Behind the foot of a robot arm stands a flat machined post, 240 mm wide at the top and 255 at the foot, with a 120 mm cable window. We need the piece that carries the two floor-cable sockets there. Datum: window centre, x across, y up.

- Post: M8 threads at x ±90, y ±110. The same bolts hold a 280 × 300 junction box in front, which seals on your piece round a 120 mm opening.
- Inside that opening: two conduits in grommets for 48 mm holes, at x ±29, y 0, and a place for an M6 earth lug.
- Sockets: 96 × 156 each, centred at x ±193, y 0, with M5 screws ±39 and ±69 from their middles.
- A stop housing occupies x ±115, y 184 to 260.

Cover the rest of the post from y −140 to 250. A trodden cable pulls a socket outward with 500 N. Dust and splashes; 400 a year.

The sockets hang beyond the junction box that clamps the panel, so bending at the box's edge sets the thickness. 500 N acts about 55 mm out, on a section 160 × 5 mm: 27,500 / 667 = 41 MPa, far below the 235 MPa of S235. Five millimetres also gives six turns of M5 thread, so the sockets need no nuts behind.

The piece is flat, so I cut it by laser and tap it. Two wings reach x ±243 and y ±80, just past the sockets. The middle is 272 mm wide and covers the post. Above, two 18 mm strips run up to y 258 on either side of the stop housing, with 3 mm of gap.

The conduit holes reach 53 mm from the window's centre, so the box's seal outside 60 mm lands on unbroken sheet. The earth thread lies between them, at y −42. Corners have a 6 mm radius. The edges are brushed and the panel is powder coated; paint is scraped off under the earth lug.

CAD program (OpenSCAD, mm):

```openscad
// Connector panel.

$fn = 96;

POST_TOP = 448;
WINDOW_Z = 190;
ENTRY_X = 29;
ENTRY_RIM = 6;
CONDUIT_D = 42;  // corrugated, NW 36: the harness and the tool's conduit
BOX_BOLTS = grid(both(90), both(110));
BOX_BOLT_CLEAR = 9;  // M8
STOP_Z = 412;
STOP_SIZE = [230, 62, 76];
EARTH_SCREW = 6;
PANEL_T = 5;
PANEL_W = 486;
PANEL_H = 160;
PANEL_R = 6;
BOX_W = 280;
BOX_H = 300;
SOCKET_X = 193;
SOCKET_SCREW = 5;
SOCKET_SCREWS = grid(both(39), both(69));
PANEL_EARTH = [0, -42];

PANEL_X = BOX_W / 2 - 4;
PANEL_NOTCH = [STOP_SIZE[0] / 2 + 3, STOP_Z - STOP_SIZE[2] / 2 - 3 - WINDOW_Z];  // the panel covers the post, round the stop
PANEL_HALF = [
    [PANEL_X, 4 - BOX_H / 2],
    [PANEL_X, -PANEL_H / 2],
    [PANEL_W / 2, -PANEL_H / 2],
    [PANEL_W / 2, PANEL_H / 2],
    [PANEL_X, PANEL_H / 2],
    [PANEL_X, POST_TOP - WINDOW_Z],
    [PANEL_NOTCH[0], POST_TOP - WINDOW_Z],
    PANEL_NOTCH
];
PANEL_OUTLINE = concat(
    PANEL_HALF,
    [for (i = [len(PANEL_HALF) - 1 : -1 : 0]) [-PANEL_HALF[i][0], PANEL_HALF[i][1]]]
);

function grid(xs, ys) = [for (y = ys) for (x = xs) [x, y]];
function both(v) = [-v, v];

module holes(points, d) {
    for (p = points)
        translate(p)
            circle(d = d);
}

// Rounds the outer and the inner corners.
module rounded(r) {
    offset(r = -r) offset(delta = r)
        offset(r = r) offset(delta = -r)
            children();
}

module panel_flat() {
    difference() {
        rounded(PANEL_R)
            polygon(PANEL_OUTLINE);
        holes(grid(both(ENTRY_X), [0]), CONDUIT_D + ENTRY_RIM);
        holes(BOX_BOLTS, BOX_BOLT_CLEAR);

        // socket threads
        for (x = both(SOCKET_X))
            translate([x, 0])
                holes(SOCKET_SCREWS, SOCKET_SCREW);

        // earth thread
        holes([PANEL_EARTH], EARTH_SCREW);
    }
}

linear_extrude(height = PANEL_T)
    panel_flat();
```
